Under the knob of a pool robot sits a small sealed cup with a rotary encoder, and lights that show the running time chosen. This is its upper part.

Datum: the knob's axis; z up from the lower joint, in mm.

- Below: a base plate with an O-ring, 36 × 2, round the joint. Three 3.5 screws on a radius of 26.5, at 90°, 210° and 330°, pass through both parts into the robot's top cap.
- Circuit board, 33 across, upper face at z 10, held by two 2.9 screws at x ±12.
- Encoder bush ends at z 23.5. A shim 12 × 1 lies on it. The 6 mm shaft turns, and slides 0.5 when pressed.
- Shaft O-ring: 5.7 × 1.5.
- Four lights on the board, on a radius of 12.7, at 45°, 135°, 225° and 315°; their light must reach the top.
- The knob's hub ends at z 29.5, and at 29 when pressed.
- Tight at 2 m depth, chlorine; 20,000 a year.

Light has to leave a sealed cup. If the cup itself is clear, no windows have to be sealed, so it is injection moulded in clear polycarbonate.

It is 40 mm across and 28 high, with 2.5 mm walls and a 62 mm flange for the three screws. From its ceiling four pipes, 3.6 mm thick, reach down to 2.3 mm above the board, each over one light.

The shaft's O-ring lies in a bore of 8.4 mm. Round a 6 mm shaft that leaves 1.2 mm for a 1.5 mm cord: a fifth of squeeze. The groove is open below, so it leaves the mould without a slide, and the shim on the encoder's bush closes it. A low crown round the shaft ends at z 28.6, just clear of the pressed knob.

Two bosses hold the board. Their pilot holes are 2.5 mm for 2.9 mm screws, wider than in softer plastics, since polycarbonate would crack. Inside, the corner between wall and ceiling is rounded to 1.25 mm. The bosses, the pipes and the collar round the shaft still meet the ceiling at sharp corners, where polycarbonate starts to crack: they need a radius of 0.4 mm before the mould is made.

The part in build123d (millimetres):

```python
"""Knob housing."""

import math
from build123d import *

def tan(angle):
    return math.tan(math.radians(angle))


def polar(r, angle, about=(0, 0)):
    return about[0] + r * math.cos(math.radians(angle)), about[1] + r * math.sin(math.radians(angle))


def both(half):
    """Points on the left, and their mirror images on the right."""
    return [*half, *((-x, *rest) for x, *rest in reversed(half) if x)]


WALL = 2.5
DRAFT = 0.6
COVE = 1.25
SMALL = (2.9, 9.5, 2.3, 3.2, 6.2)
MEDIUM = (3.5, 13, 2.8, 3.9, 7.4)
SMALL_HARD = (*SMALL[:2], 2.5, *SMALL[3:])  # a wider pilot in PC and glass-filled PPS, which would crack
TICK_ANGLES = range(45, 360, 90)
LIGHT_R, LIGHT_PIPE = 12.7, 3.6  # the light beside a tick shows the running time that is chosen
KNOB_BASE_Z = 193.5
KNOB_BASE_T = 3
KNOB_CUP = (40, 28)
KNOB_SCREW_R = 26.5
STEM_GROOVE = (8.4, 2)
STEM_WASHER = (12, 1)
ENCODER_Z = 213
KNOB_BOARD_SCREW = 12
BOARD_T = 1.6


def post(d, z0, z1, draft=DRAFT):
    """A round post or hole, d across at z0; it narrows toward z1 by the draft."""
    base, high = Plane((0, 0, z0), (1, 0, 0), (0, 0, z1 - z0)), abs(z1 - z0)
    return Solid.make_cone(d / 2, d / 2 - high * tan(draft), high, base) if draft else Solid.make_cylinder(d / 2, high, base)


def boss(screw, face, root):
    """A screw boss that widens from its face to its root."""
    return post(screw[4], face, root, -DRAFT)


def pilot(screw, face, end):
    """A screw's pilot hole, drafted, with its lead-in."""
    return post(screw[2] + 0.1, face, end) + post(screw[0], face, face + math.copysign(0.7, end - face), 30)


def creases(shape, hollow=True):
    """A solid's sharp inside corners, or else its sharp outside edges."""
    first, found = {}, ShapeList()
    for face in shape.faces():
        for edge in face.edges():
            other, middle = first.setdefault(edge, face), edge @ 0.5
            if other is not face and face.normal_at(middle).cross(edge % 0.5).dot(other.normal_at(middle)) * (1 if hollow else -1) > 0.5:
                found.append(edge)
    return found


def spots(*points):
    """Plan places on the left and on the right."""
    return Locations(*both(points))


def knob_screws():
    return [polar(KNOB_SCREW_R, 90 + 120 * k) for k in range(3)]


KNOB_BOARD_Z = ENCODER_Z - 6.5 - BOARD_T
KNOB_CUP_Z = KNOB_BASE_Z + KNOB_BASE_T
ENCODER_BUSH = (7, 7)
ENCODER_SHAFT = (6, 20, 1.5, 7)
STEM_WASHER_Z = ENCODER_Z + ENCODER_BUSH[1]
STEM_GROOVE_Z = STEM_WASHER_Z + STEM_WASHER[1] + 0.1


def knob_flange(z0, z1):
    return post(2 * KNOB_SCREW_R + 9, z0, z1, 0) - [Pos(*at) * post(MEDIUM[3], z0, z1, 0) for at in knob_screws()]


d, high = KNOB_CUP
ceiling, groove_z, board = high - WALL, STEM_GROOVE_Z - KNOB_CUP_Z, KNOB_BOARD_Z + BOARD_T - KNOB_CUP_Z
with BuildPart() as cup:
    add([knob_flange(0, WALL), post(d, WALL, high)])
    fillet(cup.edges().group_by(Axis.Z)[-1], COVE + WALL)
    add(post(d - 2 * WALL, 0, ceiling), mode=Mode.SUBTRACT)
    fillet(creases(cup.part), COVE)
    add([post(STEM_WASHER[0], high, high + 0.6, 0), post(STEM_WASHER[0] + 3.6, ceiling, groove_z - 2)])
    with spots((KNOB_BOARD_SCREW, 0)):
        add(boss(SMALL, board, ceiling))
        add(pilot(SMALL_HARD, board, ceiling), mode=Mode.SUBTRACT)
    with Locations(*(polar(LIGHT_R, angle) for angle in TICK_ANGLES)):
        add(post(LIGHT_PIPE, ceiling, board + 2.3))
    add([post(STEM_GROOVE[0], groove_z, groove_z + STEM_GROOVE[1], 0), post(STEM_GROOVE[0] + 0.5, groove_z, groove_z + 0.7, 20)], mode=Mode.SUBTRACT)
    add([post(STEM_WASHER[0] + 0.2, groove_z, groove_z - 2, 0), post(ENCODER_SHAFT[0] + 0.25, groove_z, high + 1, 0)], mode=Mode.SUBTRACT)

result = cup.part
```
